In a 110 mg jumping robot, one flexible layer joins four rigid panels: a head, a leg link in front and a cheek on each side.

Datum: middle of the link's fold axis, x rearward, y sideways, on the flat sheet.

- Head panel: to x = 6.7, y = ±1.9. Link: to x = -2.6, up to ±2.2 wide. Cheeks: 1.15 deep, ending at x = 3.0, front edges sloped at 50° to the fold.
- Cheek fold axes at y = ±2.0. The panels are toothed along every fold. The tips end 0.1 mm from the axis, and each tooth faces a notch 0.2 mm wider, which reaches 0.65 mm from the link's axis or 0.45 mm from a cheek's. The panels' outer faces lie 0.2375 mm from the film's middle.
- Cheeks fold 90° once. The link swings from 50° down to 140° up at each jump.
- Compression across the link fold: 0.75 N. Stop knock: 1.6 N mm, borne 0.69 mm from the axis.
- Openings: thread slot 0.35 wide, x = -0.94 to 6.2; thread hole 0.3 at x = -1.85; two wire slots 0.55 × 0.25 with outer end centres at x = -1.5, y = ±1.45, leaning 26° from the fold axis.
- At least 100 jumps, indoors; 20 a year.

All three folds come from one sheet, so the panels cannot shift against each other and the hinge has no play. I choose PET, 0.025 mm thick, cut by laser and folded after its panels are on.

Thickness settles the strain. The film bends evenly over the 0.2 mm from teeth to teeth, so at 140° its surface strains by 0.0125 × 2.44 / 0.2 = 15%. Twice the thickness would double that. At full swing the teeth also press on the film that spans the notches: their corners end 0.2375 × 0.766 - 0.082 × 1.766 = 0.037 mm past its middle, which pushes it down by about 0.05 mm. Over the 0.1 mm beside each tooth that stretches it by some 12%. PET takes this without tearing, but it will be dented there. Even so the film will wear, and its life needs a test.

It is strong enough in tension at 0.025 mm. The knock puts about 1.6 / 0.69 = 2.3 N across 3.25 mm of net width, or 28 MPa. Compression is less sure. A strip 0.2 mm long would buckle only at about 4 N, but ahead of each tooth the film is free for 0.1 + 0.65 = 0.75 mm, and a strip of that length alone would buckle at 4 × (0.2 / 0.75)² = 0.3 N. The sides of the notches hold it and raise that; whether it bears the 0.75 N needs a test with the toothed panels on.

Where the link's fold meets each cheek's fold, the film would have to bend two ways at once. A round cut-out 0.4 mm across removes it there. The outline otherwise follows the panels, and the thread and wire openings pass straight through.

The model, in CadQuery:

```python
"""Hinge film, folded as with the link shut: cheeks 90 and link 50 degrees down. z = 0 is the film's underside at the head."""

import math
import cadquery as cq

SKIN = 0.2
BOND = 0.025
FILM = 0.025
CORE = FILM / 2 + BOND  # from the middle of the film to a skin
FACE = CORE + SKIN  # and to the outside
FOLD = 50  # the shut link hangs below the plane of the head
TOOTH_GAP = 0.1  # from the fold's axis to the tips of the teeth: the film bends between them and the kerf passes
NOOK = 0.08  # the cheeks' bend lines run on this far past the cheeks
RELIEF_D = 0.4  # where two folds of the film meet
HEAD_L = 6.7
HEAD_HALF = 2.0  # to the cheeks' fold lines
SLOT_L, SLOT_W = 6.2, 0.35  # the strand's way through the hinge
CHEEK_L, CHEEK_H = 3.0, 1.15
LINK_L, LINK_HALF, LINK_TIP_HALF = 2.6, 2.2, 0.6
LINK_FLARE, LINK_SHOULDER = 0.6, 1.85
TIE_AT = 1.85
LEG_AT, LEG_HALF = 1.5, 1.45
TIE_HOLE = 0.3
LEG_HOLE_L, LEG_HOLE_W = 0.55, 0.25  # drawn out for the wire's bend; its close sides bear the legs' torque
WIRE_D = 0.2
BOW_SLOPE, BOW_R = 26, 2.2  # it lies flat on the link's face, bowed toward the hinge, and the strand lashes its crown down


def sin(degrees):
    return math.sin(math.radians(degrees))


def cos(degrees):
    return math.cos(math.radians(degrees))


def tan(degrees):
    return math.tan(math.radians(degrees))


def allowance(angle, radius, thickness):
    """The flat length that a bend takes up."""
    return math.radians(abs(angle)) * (radius + thickness / 2)


def fold_radius(angle):
    """The film's inner radius in a fold: it bends evenly from teeth to teeth."""
    return 2 * TOOTH_GAP / math.radians(angle) - FILM / 2


def fold_gain(angle):
    """How much further each panel lies from the fold's sharp corner than it lay from its line."""
    return (fold_radius(angle) + FILM / 2) * tan(angle / 2) - TOOTH_GAP


BOW_RISE = LEG_HALF * tan(BOW_SLOPE)  # to where the bow's two straights would meet
CROWN_AT = LEG_AT - BOW_RISE + BOW_R * (1 / cos(BOW_SLOPE) - 1)
LINK_SLOT_L = CROWN_AT - WIRE_D / 2  # the strand's slot ends at the crown


def both_sides(half):
    """A closed outline from its left half."""
    return half + [(x, -y) for x, y in reversed(half)]


def rolled(strip, thickness, angle, radius):
    """A flat strip that starts at y = 0, rolled about an axis along x."""
    reach = radius + thickness if angle > 0 else -radius  # from the underside to the axis
    rate = angle / allowance(angle, radius, thickness)
    edges = []
    for edge in strip.outerWire().Edges():
        points = [
            cq.Vector(p.x, reach * sin(p.y * rate - angle / 2), 0)
            for p in edge.positions([k / 8 for k in range(9)])
        ]
        if abs(points[0].y - points[-1].y) < 1e-7:
            edges.append(cq.Edge.makeLine(points[0], points[-1]))
        else:
            edges.append(cq.Edge.makeSpline(points))
    prism = cq.Solid.extrudeLinear(cq.Wire.assembleEdges(edges), [], cq.Vector(0, 0, -2 * reach))
    span = strip.BoundingBox()
    rod = cq.Workplane("YZ", origin=(span.xmin - 1, 0, 0)).circle(abs(reach)).extrude(span.xlen + 2)
    underside = cq.Workplane(obj=prism).intersect(rod).faces("%CYLINDER").val()
    shell = underside.thicken(math.copysign(thickness, underside.normalAt().z))
    return shell.moved(cq.Location((0, 0, reach), (1, 0, 0), angle / 2))


def bend(sheet, thickness, start, end, angle, radius):
    """A sketched bend: what lies left of the line from start to end turns up by angle."""
    line, width = cq.Vector(*end) - cq.Vector(*start), allowance(angle, radius, thickness)
    frame = cq.Location(cq.Plane(cq.Vector(*start), line, cq.Vector(0, 0, 1))) * cq.Location((0, -width / 2, 0))
    sheet = cq.Workplane(obj=sheet.val().moved(frame.inverse))
    zone = cq.Workplane(origin=(0, 0, -thickness)).box(line.Length, width, 3 * thickness, centered=False)
    panels = sheet.cut(zone)
    fixed, flange = panels.solids("<Y").val(), panels.solids(">Y").val()
    strips = [rolled(face, thickness, angle, radius) for face in sheet.intersect(zone).faces("<Z").vals()]
    reach = radius + thickness if angle > 0 else -radius
    turn = cq.Location((0, 0, reach), (1, 0, 0), angle) * cq.Location((0, -width, -reach))
    folded = fixed.fuse(*strips, flange.moved(turn), tol=1e-4).clean()
    return cq.Workplane(obj=folded.moved(frame))


HEAD_SIDE = HEAD_HALF - TOOTH_GAP
LINK_EDGE = [(-TOOTH_GAP, HEAD_HALF), (-LINK_FLARE, LINK_HALF), (-LINK_SHOULDER, LINK_HALF), (-LINK_L, LINK_TIP_HALF)]
STOP_X = FACE / sin(FOLD) - fold_gain(FOLD) - fold_gain(90) / tan(FOLD)  # the shut link lies on the cheeks' slanted edges
CHEEK_EDGE = [(STOP_X - TOOTH_GAP / tan(FOLD), TOOTH_GAP), (CHEEK_L, TOOTH_GAP), (CHEEK_L, CHEEK_H), (STOP_X - CHEEK_H / tan(FOLD), CHEEK_H)]


def laminate_outline():
    """Head, link and both cheeks, as they are cut free of the pressed sheets."""
    root, _, heel, toe = [(x, HEAD_HALF + y) for x, y in CHEEK_EDGE]
    return both_sides([(HEAD_L, HEAD_SIDE), (CHEEK_L, HEAD_SIDE), heel, toe, root, *LINK_EDGE])


def film_blank():
    """One film runs through head, link and both cheeks."""
    blank = (
        cq.Workplane("XY")
        .polyline(laminate_outline())
        .close()
        .extrude(FILM)
        .pushPoints([(0, HEAD_HALF), (0, -HEAD_HALF)])
        .circle(RELIEF_D / 2)
        .cutBlind(FILM)
        .pushPoints([((SLOT_L - LINK_SLOT_L) / 2, 0)])
        .slot2D(SLOT_L + LINK_SLOT_L, SLOT_W)
        .cutBlind(FILM)
        .pushPoints([(-TIE_AT, 0)])
        .circle(TIE_HOLE / 2)
        .cutBlind(FILM)
    )
    shift = (LEG_HOLE_L - LEG_HOLE_W) / 2
    for side in (1, -1):
        slant = side * (BOW_SLOPE - 90)
        blank = (
            blank.pushPoints([(-LEG_AT + shift * cos(slant), side * LEG_HALF + shift * sin(slant))])
            .slot2D(LEG_HOLE_L, LEG_HOLE_W, slant)
            .cutBlind(FILM)
        )
    return blank


def across(x, half):
    """A bend line square to x: for the flange beyond it, or with a negative half for the one before it."""
    return (x, half), (x, -half)


FILM_BENDS = [
    ((0, HEAD_HALF), (CHEEK_L + NOOK, HEAD_HALF), -90, fold_radius(90)),
    ((CHEEK_L + NOOK, -HEAD_HALF), (0, -HEAD_HALF), -90, fold_radius(90)),
    (*across(0, -HEAD_HALF), -FOLD, fold_radius(FOLD)),
]

piece = film_blank()
for fold in FILM_BENDS:
    piece = bend(piece, FILM, *fold)

result = piece
```
